Please design the cover for the slide of a guide axis, 3000 a year. Heights are from the top of the 60 mm wide beam, x from the slide's centre.

Two metal lands must stand through it to carry the load plate at height 12. They lie at ±23.5 across, 68.4 x 8.4 at the foot, tapering 1.5° a side. Under their outer edges, at x ±25.5, are notches with a flat roof at 3.1, cut back to 26.6 from the centre line.

Between the lands a steel strip crests at 8.5. At each end, from x 35 outward, lies a plastic deflector, 59 wide, top at 5.5, which your cover must hold down. Each side has M3 threads at x ±15, height 4.5, for screws with 5.5 heads; these must stay reachable.

No gap may pass a 1 mm wire. The cover comes off for strip changes, preferably without tools.

A thin shell that clips on and off wants a tough plastic, so it is moulded in PC-ABS with 1.5 mm walls.

The top is at 11.5, so the load plate rests on the lands and never on the cover. That puts the ceiling at 10.0, 1.5 mm above the strip's crest. The shell is 84 by 59 mm, and its lower edge steps up to 5.5 at both ends, where it sits on the deflectors.

Four barbs, each 5 mm wide, hook about 0.7 mm into the lands' notches. They are formed through windows beside the land slots, so the mould needs no side cores for them. The slots clear the lands by 0.3 to 0.4 mm along their sides, up to 0.6 mm at their ends and up to 0.8 mm at the windows, still under 1 mm.

On each side an opening 40 mm long reaches up to 8.0. The screw heads end at 4.5 + 2.75 = 7.25, which leaves 0.75 mm.

The part in FreeCAD (millimetres):

```python
"""Slide cover. z = 0 is the underside of the beam, so the brief's heights start at z = 60."""

import math

import FreeCAD as App
import Part
from FreeCAD import Vector

WIDTH = 60
HEIGHT = 60
FACE_Z = 72  # mounting face of the slide
LAND_Y, LAND_L, LAND_W = 23.5, 68.4, 8.4  # at the foot of the land
BARB_X, BARB_W, BARB_Z, BARB_GRIP = 25.5, 5, 62.9, 0.75
BARB_TIP = LAND_Y + LAND_W / 2 - BARB_GRIP
CATCH_Z = BARB_Z + 0.2
SLIDE_W = 59
SLIDE_R = 6
SKIRT_Z = HEIGHT + 0.6  # lower edge of deflectors and cover
DEFLECTOR_X, DEFLECTOR_TOP = 35, 65.5
COVER_L, COVER_TOP, COVER_END_R = 84, 71.5, 6
NOTCH_X, NOTCH_Z = 20, 68  # clears the heads of the M3 screws at x ±15, ISO 4762
SHELL, SHELL_DRAFT = 1.5, 1
SIDES = (1, -1)


def rounded_polygon(corners):
    """A closed wire through corners (u, v, radius)."""
    points = [Vector(u, v, 0) for u, v, radius in corners]
    count = len(points)
    bends = []
    for i, (u, v, radius) in enumerate(corners):
        corner = points[i]
        back = (points[i - 1] - corner).normalize()
        ahead = (points[(i + 1) % count] - corner).normalize()
        middle = (back + ahead).normalize()
        half = back.getAngle(ahead) / 2
        reach = radius / math.tan(half)
        bends.append((corner + back * reach,
                      corner + middle * (radius / math.sin(half) - radius),
                      corner + ahead * reach))
    edges = []
    for i, (start, mid, end) in enumerate(bends):
        if corners[i][2]:
            edges.append(Part.Arc(start, mid, end).toShape())
        edges.append(Part.LineSegment(end, bends[(i + 1) % count][0]).toShape())
    return Part.Wire(edges)


def mirrored(corners):
    """The corners of a right half, followed by those of the left."""
    return corners + [(-u, v, r) for u, v, r in reversed(corners)]


def side_prism(corners):
    """A side view, seen as (x, z), extruded across the whole width."""
    face = Part.Face(rounded_polygon(corners))
    face.rotate(Vector(0, 0, 0), Vector(1, 0, 0), 90)
    face.translate(Vector(0, -WIDTH, 0))
    return face.extrude(Vector(0, 2 * WIDTH, 0))


def outline(length, width, radius):
    """A rectangle with rounded corners, or a slot if the radius is half the width."""
    x, y = length / 2, width / 2
    if radius < y - 1e-6:
        return rounded_polygon([(x, -y, radius), (x, y, radius), (-x, y, radius), (-x, -y, radius)])
    c = x - y
    return Part.Wire([
        Part.LineSegment(Vector(-c, -y, 0), Vector(c, -y, 0)).toShape(),
        Part.Arc(Vector(c, -y, 0), Vector(x, 0, 0), Vector(c, y, 0)).toShape(),
        Part.LineSegment(Vector(c, y, 0), Vector(-c, y, 0)).toShape(),
        Part.Arc(Vector(-c, y, 0), Vector(-x, 0, 0), Vector(-c, -y, 0)).toShape(),
    ])


def drafted(length, width, radius, z, height):
    """A block that starts at z and narrows by SHELL_DRAFT over its height, which may be negative."""
    lean = abs(height) * math.tan(math.radians(SHELL_DRAFT))
    start = outline(length, width, radius)
    end = outline(length - 2 * lean, width - 2 * lean, radius - lean if radius else 0)
    start.translate(Vector(0, 0, z))
    end.translate(Vector(0, 0, z + height))
    return Part.makeLoft([start, end], True, True)


def is_wall(face):
    u0, u1, v0, v1 = face.ParameterRange
    return abs(face.normalAt((u0 + u1) / 2, (v0 + v1) / 2).z) < 0.1


def cover_form(inset):
    """The outside of the slide cover, or the room that lies so far inside it."""
    top, r, x = COVER_TOP - inset, COVER_END_R - inset, COVER_L / 2 - COVER_END_R + 0.5
    side_view = side_prism(mirrored([(x + r, HEIGHT - 1, 0), (x + r, top, r)]))
    form = drafted(COVER_L - 2 * inset, SLIDE_W - 2 * inset, SLIDE_R - inset, SKIRT_Z, FACE_Z - SKIRT_Z)
    form = form.common(side_view)
    walls = [f for f in form.Faces if is_wall(f)]
    rim = [e for f in walls for e in f.Edges if e.BoundBox.ZMin > DEFLECTOR_TOP]
    return form.makeFillet(1 - inset / 3, rim)


def cover_room():
    """The inside of the slide cover. Along the lands its upper corners are square, so their slots open through a full wall"""
    square = drafted(LAND_L, SLIDE_W - 2 * SHELL, 0, SKIRT_Z, COVER_TOP - SHELL - SKIRT_Z)
    return cover_form(SHELL).fuse(square).removeSplitter()


def cover_hem(reach):
    """The side view of all that lies under the cover's lower edge: it steps up over the deflectors and the M3 threads."""
    step = DEFLECTOR_X - 0.5
    return side_prism(mirrored([(reach, SKIRT_Z - reach, 0), (reach, DEFLECTOR_TOP, 0), (step + 0.1, DEFLECTOR_TOP, 0), (step - 0.1, SKIRT_Z, 0),
                                (NOTCH_X + 0.2, SKIRT_Z, 0), (NOTCH_X - 0.2, NOTCH_Z, 1.5)]))


def cover_windows():
    """The slots for the lands, each with two windows down to the barbs."""
    slot_w = LAND_W + 0.2
    slot = drafted(LAND_L + 0.6, slot_w, slot_w / 2, FACE_Z, COVER_TOP - SHELL - FACE_Z)
    window = drafted(BARB_W + 1, 2 * (SLIDE_W / 2 - SHELL - BARB_TIP + 0.5) + 0.4, 0, FACE_Z, BARB_Z - FACE_Z)
    parts = [slot.translated(Vector(0, s * LAND_Y, 0)) for s in SIDES]
    parts += [window.translated(Vector(k * BARB_X, s * (BARB_TIP - 0.5), 0)) for k in SIDES for s in SIDES]
    return parts[0].multiFuse(parts[1:]).removeSplitter()


outside, room, hem, windows = cover_form(0), cover_room(), cover_hem(WIDTH), cover_windows()
wall = SLIDE_W / 2 - SHELL
barb = [(wall + 0.3, SKIRT_Z), (wall + 0.3, CATCH_Z), (BARB_TIP, CATCH_Z), (BARB_TIP + 0.02, BARB_Z - 0.4), (wall, SKIRT_Z)]
barbs = []
for s in SIDES:
    for k in SIDES:
        points = [Vector(k * BARB_X - BARB_W / 2, s * y, z) for y, z in barb]
        profile = Part.Face(Part.makePolygon(points + points[:1]))
        barbs.append(profile.extrude(Vector(BARB_W, 0, 0)))

cover = outside.cut(room)
cover = cover.multiFuse(barbs).removeSplitter()
cover = cover.cut(windows)
cover = cover.cut(hem).removeSplitter()

result = cover
Part.show(result)
```
